A 15 kg drone lands vertically on a front and a rear support, and the rear one takes 243 N, shared by its two feet, in a 3 g touchdown on hard ground. The drone offers each a flat mounting face 68 mm across and 26 mm fore and aft, 167 mm above the ground, with two M5 threads 26 mm to either side of the centreline. Feet should stand at least 300 mm apart overall, the belly may sink no more than 30 mm because a propeller turns below it, nothing may stay bent afterwards, and 300 are wanted a year for use on grass, gravel and wet ground.

One strip, 29 by 4 mm, bent four times, gives a flat top, two sloping legs and two flat feet, 345 mm overall. It needs no joints, and its bending absorbs the landing.

Each foot carries 122 N. If it slides freely, the lever from its heel to the edge of the mounting face is 118 mm, so 14.3 N m. That is 185 MPa in the full strip and 228 MPa if all of it reaches a 5.5 mm screw hole. 6061-T6 yields at 240 MPa or more: enough, with little spare. The foot rises about 122 × 118² × 185 / (3 × 69,000 × 155) = 10 mm.

The inside bend radius is 20 mm, so the outer fibre stretches 4 / 44 = 9%. 6061-T6 takes that when bent across the rolling direction, so the laser cuts the blank lengthwise along it. Stronger 7075-T6 may crack at that stretch. Anodising protects the strip on wet ground.

The model, in CadQuery:

```python
"""Landing bow."""

import cadquery as cq

M5_CLEAR = 5.5
THRUST_Z = 270  # above the floor
BOW_SPAN = 345
BOW_WIDE = 29
BOW_THICK, BOW_BEND_R, BOW_TOP, BOW_FLAT, BOW_FOOT = 4, 20, -103, 50, 34
BOW_SCREWS = ((-26, 0), (26, 0))


def bow_line():
    """Corners of the bow's mid-line on the port side, as x and z above the floor."""
    top, foot = THRUST_Z + BOW_TOP - BOW_THICK / 2, BOW_THICK / 2
    return [(BOW_FLAT, top), (BOW_SPAN / 2 - BOW_FOOT, foot), (BOW_SPAN / 2, foot)]


line = bow_line()
corners = [(-x, z) for x, z in line[::-1]] + line
path = cq.Wire.makePolygon([cq.Vector(x, 0, z) for x, z in corners]).fillet(BOW_BEND_R + BOW_THICK / 2)

bow = (
    cq.Workplane("YZ", origin=(-BOW_SPAN / 2, 0, BOW_THICK / 2))
    .rect(BOW_WIDE, BOW_THICK)
    .sweep(cq.Workplane(obj=path))
)
screws = (
    cq.Workplane("XY")
    .workplane(offset=line[0][1] - 5)
    .pushPoints(BOW_SCREWS)
    .circle(M5_CLEAR / 2)
    .extrude(10)
)

result = bow.cut(screws)
```
